To lock a drill's arm on its column, a plunger pushes this part outward with 22 kN, and the part pulls two M16 bolts equally. Measure from the flat seat under the clamp, on its centre line. The plunger's 44 mm face is 140 mm out when locked and drops back 3 mm when released; it has an M8 thread 20 mm deep in its middle. The bolts stand 258 mm to either side and end 58 mm out, and washer and nut need 23 mm of that.

Between them the clamp and its hose fittings rise to 120 mm within 75 mm of the centre and 94 mm within 95. The casting leaves 202 mm of height within 92 mm of the centre, sloping to 60 mm at 226 and ending at 294. There is 30 mm of room on one side of the bolts' plane. We need 120 a year.

It is a beam bent over the clamp: a bridge on the plunger, two sloping limbs, and flat feet for the nuts. I cut it from 40 mm S355 plate, which fits the 30 mm of side room and needs only drilling afterwards. At this volume a forging die would not pay.

Each bolt takes 11 kN at 258 mm, so the middle bends with 2840 N m. The bridge is 55 mm deep, but an M8 screw that fastens it to the plunger passes through the centre, with its head sunk 19 mm. At that weakened section the stress is about 210 MPa, against a yield near 345. The limbs are about 40 mm deep and see less, because the lever is shorter there.

The feet start 5 mm above the seat, so 2 mm remains when the plunger drops back by 3. Their outer faces are 30 mm up, which leaves the nuts their full thread. Holes of 17.5 mm let the bolts settle.

The model, in CadQuery:

```python
"""Clamp yoke."""

import cadquery as cq

CLEAR = {3: 3.4, 4: 4.5, 5: 5.5, 6: 6.6, 8: 9, 10: 11, 12: 13.5, 16: 17.5, 24: 26}
SINK = {4: 8, 5: 10, 6: 11, 8: 15, 10: 18, 12: 20}
CLAMP_H = 140
ARM_BOLT_SPAN = 258

yoke = (
    cq.Workplane("YZ")
    .polyline([
        (30, 280), (30, 238), (195, 79), (195, -79), (30, -238), (30, -280),
        (5, -280), (5, -205), (CLAMP_H, -78), (CLAMP_H, 78), (5, 205), (5, 280),
    ])
    .close()
    .extrude(20, both=True)
)
yoke = yoke.edges("|X").edges("not (<Z or >Z or >Y)").fillet(10)
yoke = yoke.edges("|X and >Y").fillet(20)

yoke = (
    yoke.copyWorkplane(cq.Workplane("ZX", origin=(0, 40, 0)))
    .pushPoints([(-ARM_BOLT_SPAN, 0), (ARM_BOLT_SPAN, 0)])
    .hole(CLEAR[16], 40)
)
yoke = (
    yoke.copyWorkplane(cq.Workplane("ZX", origin=(0, 195, 0)))
    .pushPoints([(0, 0)])
    .cboreHole(CLEAR[8], SINK[8], 195 - (CLAMP_H + 36))
)

result = yoke
```
